When a machine table's axis has to stand still, an air piston pinches this part against a fixed shoulder. It must lock the spindle without any play in the direction of rotation.

Distances are behind the shoulder's face, in mm.

- Spindle: end face 80 across, at 0.3; sixteen M5 threads on a 68 circle; a 40 tail passes through.
- Shoulder: from 133 to 148 across, or from 136 in the dry brake, at the bottom of a 148 bore.
- Piston: presses between 141 and 146.9 across. Released, its face stands at 1.2.
- Clamping force: 8.2 kN at 6 bar, 11.1 kN at 8 bar.
- Torque to hold: 136 N m dry in one place; 101 N m in oil in the two others.
- Released, it turns at up to 80°/s and must run free.
- 600 a year, all alike.

A disc that slid on splines would have play, so this one is screwed fast to the spindle and bends the last fraction of a millimetre to the shoulder. It is laser-cut from 0.5 mm hard spring steel strip. At 1 mm it would take about eight times the force to bend.

Both faces of the rim are sprayed with 0.08 mm of molybdenum as a friction lining. Released, that leaves 0.22 mm to the shoulder and 0.32 mm to the piston.

The outside is 147 mm, 0.5 mm clear of the bore all round, so the grip lies at 72 mm radius. At 6 bar the two faces hold:

- dry, at friction 0.15: 2 × 0.15 × 8.2 kN × 72 mm = 177 N m
- in oil, at 0.10: 118 N m

Both friction values need a test.

Sixteen screws spread the torque over the thin sheet. At 8 bar it slips at 240 N m, which is 7.1 kN on the screw circle. The 63 mm² left between the holes then sees 112 MPa.

CAD program (OpenSCAD, mm):

```openscad
// Brake disc. Its face under the screw heads is z = 0, 0.8 behind the shoulder's face; z runs toward the shoulder.

$fn = 192;

CLEAR = 5.5;  // M5 screws
TAIL_D = 40;
BRAKE_BORE = 148;
DISC_T = 0.5;
DISC_PCD = 68;
DISC_SCREWS = 16;
outer = BRAKE_BORE - 1;
inner = TAIL_D + 1;
thickness = DISC_T;

module disc() {
    linear_extrude(height = thickness)
        difference() {
            circle(d = outer);
            circle(d = inner);
            for (i = [0 : DISC_SCREWS - 1])
                rotate(i * 360 / DISC_SCREWS)
                    translate([DISC_PCD / 2, 0])
                        circle(d = CLEAR);
        }
}

disc();
```
